- Holds a spectrophotometer's optics in line; 2,000 a year, indoors. Carries 2.5 kg; bearing preload 35 N.
- Datum: body middle x, rear face y, own top z (mm). Room: x -230 to 46; chassis floor z -36.
- Three legs meet its underside at z -6, M4 from above: (-180,440), (5,255), (-150,135).
- Grating spindle (-62,293): two 608 bearings over 24 mm, 1.5 mm wave spring below, 12 mm washer and nut; M4 retainers (-62,278.5/307.5).
- M4 from above, optic brackets: (-122.3,166.5), (-98.6,162.4), (-25.4,162.4), (-1.7,166.5), (-102.7,438.2), (-125.9,444.4), (2.8,448.1), (-14.1,431.2), (-146.4,414.4), (-125.6,402.4), (-24.4,355.6), (-41.3,372.6).
- M4, others: slit wall (-125/-50/12,335); baffle (-70,352/465); drive (-144,217.7), (-168,281.7); cover (-205/31,130/283.9/472), (-87,108/494).
- M3: switch (-29,285/301); spring post (-62,175).
- Cable grommets, 16 mm: (-175,150), (-39,415), (-162,363).

A plate this size must stay flat under its optics and still be light. I cast it in A356 with a 6 mm top and 22 mm of rim and ribs below, which leaves 8 mm over the chassis floor for cables. It weighs about 2.2 kg; a solid 28 mm plate would weigh 7.7 kg. At 2,000 a year a permanent die pays for itself.

The plan is 252 x 402 mm, which takes in every fixing. Two crossing ribs, 5 mm thick at the top, meet near the spindle, where a 40 mm boss gives the bearings their depth. Outer walls taper 1 in 20 and the bays 2 degrees, so the casting leaves the die.

The top is faced, and the bearing bore and threads are cut in the same set-up, so they stay true to it. Both bearings share one 22.02 mm bore, 25.5 mm deep, with a shoulder for the wave spring and a 16 mm hole beyond for the nut. Matt black paint cuts stray light.

The part in FreeCAD (millimetres):

```python
"""Optical base."""

from math import atan2, cos, degrees, radians, sin, sqrt, tan

import FreeCAD as App
import Part
from FreeCAD import Vector

THICK = 2
CHASSIS_Z = 19
FLOOR = CHASSIS_Z + THICK
CLEAR_M4 = 4.5
BEAM_Y = 446
LEG = 30
BASE_T = 6
DECK = FLOOR + LEG + BASE_T
BASE_X, BASE_Y, BASE_W, BASE_L, BASE_RIB = -87, 301, 252, 402, 22
LEGS = [(-180, 440), (5, 255), (-150, 135)]
GROMMETS, GROMMET_HOLE = [(-175, 150), (-39, 415), (-162, 363)], 16  # the holes pass the leads' plugs
COVER_SCREWS = [(BASE_X + s * (BASE_W / 2 - 8), BASE_Y + k * (BASE_L / 2 - 30)) for s in (-1, 1) for k in (-1, -0.1, 1)] + [(BASE_X, BASE_Y + s * (BASE_L / 2 - 8)) for s in (-1, 1)]
FOCAL, HALF_ANGLE, SLIT_Y, SLIT_PITCH = 170, 20, 323, 100
EXIT_X = -12
ENTRY_X, MIRROR_Y = EXIT_X - SLIT_PITCH, SLIT_Y - FOCAL * cos(radians(HALF_ANGLE / 2))  # off its axis a mirror focuses short
GRATING = Vector(EXIT_X - SLIT_PITCH / 2, MIRROR_Y + SLIT_PITCH / 2 / tan(radians(HALF_ANGLE)), DECK)
SOURCE_Y, LAMP_ANGLE, LAMP_THROW, SPLITTER_Y = 450, 30, 75, 380
BAFFLE_X = -81
BAFFLE_SCREWS = [(BAFFLE_X + 11, y) for y in (352, 465)]
SLIT_SCREWS = [(x, SLIT_Y + 12) for x in (-125, -50, 12)]
BRACKET_T = 5
FOOT_HOLES = [(-12, -27), (12, -27)]
PLATE_T = 5
TILT_GAP = 7
MIRROR_T = 6
ARM = 90
ARM_T = 8
ARM_UP = 8
ARM_ANGLE = 20
PIN_D = 5
DRIVE_UP = 30
CARRIAGE = Vector(GRATING.x - ARM - 4, GRATING.y - ARM * sin(radians(ARM_ANGLE)) - PIN_D / 2, DECK + DRIVE_UP)
FRAME_HOLES = [(12, -42), (-12, 22)]
BEARING_D = 22
BEARING_SPAN = 24
SEAT_D, PRELOAD_H, SPINDLE_HOLE = BEARING_D + 0.02, 1.5, 16  # the upper outer ring is bonded under its retainers; the lower slides, lifted by a wave spring
RETAINERS = [(0, -14.5), (0, 14.5)]
HOME_HOLES = [(33, -8), (33, 8)]
DECK_ANCHOR = Vector(GRATING.x, 175, DECK + ARM_UP + ARM_T + 6)


def station(x, y, heading, back=0):
    """Place of an optic bracket whose optic at (x, y) looks along heading, its upright back behind it."""
    turned = App.Placement(Vector(x, y, DECK), App.Rotation(Vector(0, 0, 1), heading + 90))
    return turned * App.Placement(Vector(0, back, 0), App.Rotation())


MIRROR_BACK = MIRROR_T + PLATE_T + TILT_GAP
MIRROR_STATIONS = [
    station(ENTRY_X, MIRROR_Y, 90 - HALF_ANGLE / 2, MIRROR_BACK),
    station(EXIT_X, MIRROR_Y, 90 + HALF_ANGLE / 2, MIRROR_BACK),
    station(ENTRY_X, SOURCE_Y, -90 - LAMP_ANGLE / 2, MIRROR_BACK),
    station(EXIT_X, BEAM_Y, -45, MIRROR_BACK),
]
LAMP_STATION = station(ENTRY_X, SOURCE_Y, 90 - LAMP_ANGLE, LAMP_THROW)
SPLITTER_STATION = station(EXIT_X, SPLITTER_Y, -135, 1) * App.Placement(Vector(-1 - BRACKET_T / 2, 0, 0), App.Rotation())  # the slanting beam crosses the middle of the aperture
STATIONS = [*MIRROR_STATIONS, LAMP_STATION, SPLITTER_STATION]
BRACKET_SCREWS = [place.multVec(Vector(x, y, 0)) for place in STATIONS for x, y in FOOT_HOLES]


def holes(points, d, depth=None):
    """Cutters of round holes about the top face: depth into it, or 12 to each side."""
    return [Part.makeCylinder(d / 2, depth or 24, Vector(x, y, -(depth or 12))) for x, y in points]


def shifted(points, by):
    return [(by.x + x, by.y + y) for x, y in points]


BASE_M4 = [(p.x, p.y) for p in BRACKET_SCREWS] + SLIT_SCREWS + BAFFLE_SCREWS + COVER_SCREWS + shifted(FRAME_HOLES, CARRIAGE) + shifted(RETAINERS, GRATING)
BASE_M3 = shifted(HOME_HOLES, GRATING) + [(DECK_ANCHOR.x, DECK_ANCHOR.y)]
TAP_DEPTH, BOSS_FOOT, RIB_OFFSET = 10, BASE_T + BASE_RIB, 8


def outline(arcs, z, at, sx=1, sy=1):
    """Closed wire at height z of arcs (x, y, radius, start, end) about a point, joined by lines; sx, sy = -1 mirror it."""

    def point(x, y, r, angle):
        return Vector(at.x + sx * (x + r * cos(radians(angle))), at.y + sy * (y + r * sin(radians(angle))), z)

    edges = []
    for (x, y, r, start, end), following in zip(arcs, arcs[1:] + arcs[:1]):
        last, onward = point(x, y, r, end), point(*following[:4])
        edges.append(Part.Arc(point(x, y, r, start), point(x, y, r, (start + end) / 2), last).toShape())
        if (onward - last).Length > 1e-6:
            edges.append(Part.LineSegment(last, onward).toShape())
    return Part.Wire(edges)


def rim(z):
    """Outside of the casting at height z, drafted 1 in 20."""
    x, y, r = BASE_W / 2 - 8, BASE_L / 2 - 8, 8 + z / 20
    arcs = [(x, -y, r, -90, 0), (x, y, r, 0, 90), (-x, y, r, 90, 180), (-x, -y, r, 180, 270)]
    return outline(arcs, z, Vector(BASE_X, BASE_Y, 0))


def bay(sx, sy, z, grow=0):
    """Outline of the bay on one side of each rib, around the spindle boss, grown by the draft."""
    r, boss = 4, 20
    left, low = sx * RIB_OFFSET + 2.5 + r, 2.5 + r
    right = sx * (BASE_X - GRATING.x) + BASE_W / 2 - 6 - r
    high = sy * (BASE_Y - GRATING.y) + BASE_L / 2 - 6 - r
    # corners between the ribs and the boss
    x, y = sqrt((boss + r) ** 2 - low**2), sqrt((boss + r) ** 2 - left**2)
    a, b = degrees(atan2(low, x)), degrees(atan2(y, left))
    arcs = [
        (x, low, r + grow, a - 180, -90),
        (right, low, r + grow, -90, 0),
        (right, high, r + grow, 0, 90),
        (left, high, r + grow, 90, 180),
        (left, y, r + grow, 180, b + 180),
        (0, 0, boss - grow, b, a),
    ]
    return outline(arcs, z, GRATING, sx, sy)


def base_casting(stock):
    """The optical base about its top face, with stock to face off."""
    casting = Part.makeLoft([rim(stock), rim(-BASE_T - BASE_RIB)], True, True)
    depth = BASE_RIB + 1
    bays = [
        Part.makeLoft([bay(sx, sy, -BASE_T), bay(sx, sy, -BASE_T - depth, depth * tan(radians(2)))], True, True)
        for sx in (-1, 1)
        for sy in (-1, 1)
    ]
    casting = casting.cut(bays)
    return casting.makeFillet(2, [e for e in casting.Edges if abs(e.CenterOfMass.z + BASE_T) < 0.1])


base = base_casting(0)
base = base.cut(holes(BASE_M4, 4, depth=TAP_DEPTH))
base = base.cut(holes(BASE_M3, 3))
base = base.cut(holes(LEGS, CLEAR_M4))
base = base.cut(holes(GROMMETS, GROMMET_HOLE))
base = base.cut(holes([(GRATING.x, GRATING.y)], SEAT_D, depth=BEARING_SPAN + PRELOAD_H))
base = base.cut(holes([(GRATING.x, GRATING.y)], SPINDLE_HOLE, depth=BOSS_FOOT))

result = base
Part.show(result)
```
